- Keeps a round pressure gauge tight in a control panel, from behind.
- Datum: gauge axis, and depth from the panel's rear face.
- Panel: steel, 1 mm, with a 40.5 mm hole. Its flat rear face extends 23.5 mm below the axis and 24.5 mm above; 20 mm is free to each side.
- Gauge: 40 mm case, back at 22 mm depth; a 45 mm bezel bears on the panel's front. A 12 mm stem leaves the back on the axis. Two M4 studs, one 12 mm above the axis and one 12 mm below, reach 32 mm depth. Each takes a lock nut 5 mm high.
- The gauge weighs about 60 g; the load is the nuts' light clamping force.
- Dry indoor air inside a closed case. Yearly need: 4,000.

The nuts must pull the gauge's bezel against the panel, so the clamp spans the gauge and pushes on the panel's rear. A U-shaped strip does this with two folds. At 4,000 a year, laser cutting and folding need no special tool. Galvanised steel needs no painting in a dry case.

The strip is 28 mm wide and 2 mm thick. Its legs are 41 mm apart inside, 0.5 mm clear of the case on each side, and land just outside the panel's hole. Outside they measure 45 mm, so both feet stay on the flat part of the panel.

The legs are 26 mm high. The base's inner face is then at 24 mm depth, 2 mm behind the gauge, so the nuts can draw up. They have 6 mm of stud left. The stem passes a 13 mm hole and the studs 4.5 mm holes. The folds' inner radius equals the thickness.

The model, in FreeCAD:

```python
"""Gauge clamp. Z is the gauge's axis and z = 0 the panel's rear face; depth runs towards -Z, and Y points up."""

import FreeCAD as App
import Part
from FreeCAD import Vector

M4_CLEAR = 4.5
GAUGE_STUDS = 24
CLAMP_W, CLAMP_SPAN, CLAMP_H, CLAMP_T, CLAMP_HOLE = 28, 45, 26, 2, 13


def rod(d, z0, z1, y=0):
    return Part.makeCylinder(d / 2, z1 - z0, Vector(0, y, z0))


def rounded_block(width, span, height, radius):
    """A block below z = 0, its two lower edges along X rounded."""
    block = Part.makeBox(width, span, height, Vector(-width / 2, -span / 2, -height))
    edges = [
        e for e in block.Edges
        if abs(e.CenterOfMass.z + height) < 0.01
        and abs(abs(e.CenterOfMass.y) - span / 2) < 0.01
    ]
    return block.makeFillet(radius, edges)


outside = rounded_block(CLAMP_W, CLAMP_SPAN, CLAMP_H, 2 * CLAMP_T)
inside = rounded_block(CLAMP_W, CLAMP_SPAN - 2 * CLAMP_T, CLAMP_H - CLAMP_T, CLAMP_T)
clamp = outside.cut(inside)
clamp = clamp.cut(rod(CLAMP_HOLE, -CLAMP_H, 0))
for y in (-GAUGE_STUDS / 2, GAUGE_STUDS / 2):
    clamp = clamp.cut(rod(M4_CLEAR, -CLAMP_H, 0, y))

result = clamp.removeSplitter()
Part.show(result)
```
